A loader picks up our attachment by driving its coupler plate up under this lip. The plate's top edge is bevelled 45 degrees, rounded anywhere from R3 to R10, and up to 584 mm wide. It should wedge tight without rattling.

The lip is welded to the back of an upright plate 615 mm wide, at a line 265 mm above that plate's foot. Two side guides, with outer faces 599 mm apart, support it from below. No weld may stand in the space underneath. A tilt cylinder's eye sits behind the middle: over a 70 mm width, stay within 32 mm of the upright plate's back face. The worst load pulls the attachment's top forward with 27 kN. Annual need: 2,000.

To wedge a 45 degree edge, the lip has to slope down and back at 45 degrees and meet the plate in a sharp corner. A folded lip would have a radius there, so this is a separate flat strip, laser cut from S355.

On a 45 degree face, 27 kN of pull means about 38 kN square to the strip. An R10 edge touches 24 mm from the corner. That gives 38,000 × 24 = 0.91 kNm over 587 mm of length, and at 12 mm thickness 65 MPa.

The strip is 40 mm wide, so the contact lies well inside it. It is 615 mm long and overhangs each guide by 8 mm, for fillets outside the pocket. Its square front edge leaves a groove on top, so the main weld needs no bevelling. A relief 90 mm wide and 12 mm deep in the back edge brings the middle to 28 mm from the plate, clear of the eye.

The model, in CadQuery:

```python
"""Coupler hood, drawn lying flat: the front edge, welded to the upright plate, is y = 0 and the underside z = 0."""

import cadquery as cq

THIN = 6
POCKET_W = 587
HOOD_W = 40
HOOD_T = 12
WELD_LAND = 8  # plate and hood stand out past each guide, for welds outside the pocket
MOUNT_W = POCKET_W + 2 * (THIN + WELD_LAND)
RELIEF_W, RELIEF_DEPTH, RELIEF_R = 90, 12, 6  # clears the tilt cylinder's eye


def coupler_strip(length, width, thickness):
    """A strip across the coupler, relieved at the middle of its back edge."""
    relief = (
        cq.Workplane("XY")
        .center(0, width)
        .rect(RELIEF_W, 2 * RELIEF_DEPTH)
        .extrude(thickness)
        .edges("|Z")
        .fillet(RELIEF_R)
    )
    return (
        cq.Workplane("XY")
        .box(length, width, thickness, centered=(True, False, False))
        .cut(relief)
    )


hood = coupler_strip(MOUNT_W, HOOD_W, HOOD_T)

result = hood
```
